Users of a mobile robot need its voltmeter, charge gauge, stop button, main switch and two fuses in one place at its side. Five panels a year.

Measure up from the floor plate and back from the panel's front.
- Two M4 threads in the floor plate, 56 mm apart, 11 mm back.
- Voltmeter: cut-out 44 x 22 mm, bezel 1.5 mm larger all round.
- Charge gauge: cut-out 46 x 11 mm, same bezel.
- Both snap into a 4 mm wall.
- Button, switch and fuse holders: 12 mm necks, with round nuts of 14.4 mm behind.
- A wiring duct starts 37 mm back. A shelf lies 98 mm up.
- Someone may hit the stop button with 100 N.

The stop button decides the layout. I put it low, 15 mm up, so that a blow has little lever. From the foot's top, 10 mm below, 100 N bends the 4 mm wall with 1,000 N mm. Spreading at 45 degrees from the button's 14 mm collar, the load reaches some 34 mm of the wall's width there. That is 11 MPa, even without the gussets, and printed PETG bears about 40 MPa along its layers.

The gauge sits above it at 34 mm and the meter on top at 62 mm, where it is easiest to read. Switch and fuses stand in a column on a side wing, 15 mm apart, which leaves 0.6 mm between their nuts. The wing ends 53 mm up, and the top narrows to 54 mm round the meter.

The panel is printed in PETG, lying on its face. The front comes out flat, and every cut-out prints upright without support. The foot, 5 mm thick and 16 mm deep, and two triangular gussets simply grow from the back. The wall is 4 mm, as the snap-in instruments need.

The part in CadQuery (millimetres):

```python
"""Panel. y runs up from the floor plate, also for the heights named Z; the front lies on z = 0, and the back toward -z."""

import cadquery as cq


class PANEL:
    w, h = 76, 48
    top_w, top_h = 54, 78
    wing = 26
    t = 4
    foot, foot_t = 16, 5
    screws = 56


METER, METER_Z, GAUGE, GAUGE_Z, BUTTON_D, BUTTON_Z, FUSE_X, FUSE_ZS = (44, 22), 62, (46, 11), 34, 12, 15, 52, (12, 27, 42)
CLEAR = {2: 2.4, 2.5: 2.9, 3: 3.4, 4: 4.5, 5: 5.5, 6: 6.6, 8: 9}

PANEL_SCREWS = [(k * PANEL.screws / 2, 5 - PANEL.foot) for k in (-1, 1)]  # (x, z)

p = PANEL
panel = (
    cq.Workplane("XY")
    .polyline([
        (-p.w / 2, 0),
        (p.w / 2 + p.wing, 0),
        (p.w / 2 + p.wing, p.h + 5),
        (p.w / 2 - 2, p.h + 5),
        (p.top_w / 2, p.top_h),
        (-p.top_w / 2, p.top_h),
        (-p.w / 2, p.h),
    ])
    .close()
    .extrude(-p.t)
)
panel = panel.edges(cq.selectors.NearestToPointSelector((p.w / 2 + p.wing, p.h + 5, -p.t / 2))).chamfer(4)
panel = panel.edges("|Z and >Y").chamfer(3)

foot = cq.Workplane("XY").center(0, p.foot_t / 2).rect(p.w, p.foot_t).extrude(-p.foot)
panel = panel.union(foot)

for x in (-p.w / 2, p.w / 2 - p.t):
    gusset = (
        cq.Workplane("YZ", origin=(x, 0, 0))
        .polyline([(p.foot_t, -p.t), (p.foot_t, -p.foot), (p.h, -p.t)])
        .close()
        .extrude(p.t)
    )
    panel = panel.union(gusset)  # gussets

for (w, h), y in ((METER, METER_Z), (GAUGE, GAUGE_Z)):
    panel = panel.cut(cq.Workplane("XY").center(0, y).rect(w, h).extrude(-p.t))

buttons = (
    cq.Workplane("XY")
    .pushPoints([(0, BUTTON_Z), *[(FUSE_X, y) for y in FUSE_ZS]])
    .circle((BUTTON_D + 0.3) / 2)
    .extrude(-p.t)
)
screws = cq.Workplane("XZ").pushPoints(PANEL_SCREWS).circle(CLEAR[4] / 2).extrude(-p.foot_t)

result = panel.cut(buttons).cut(screws)
```
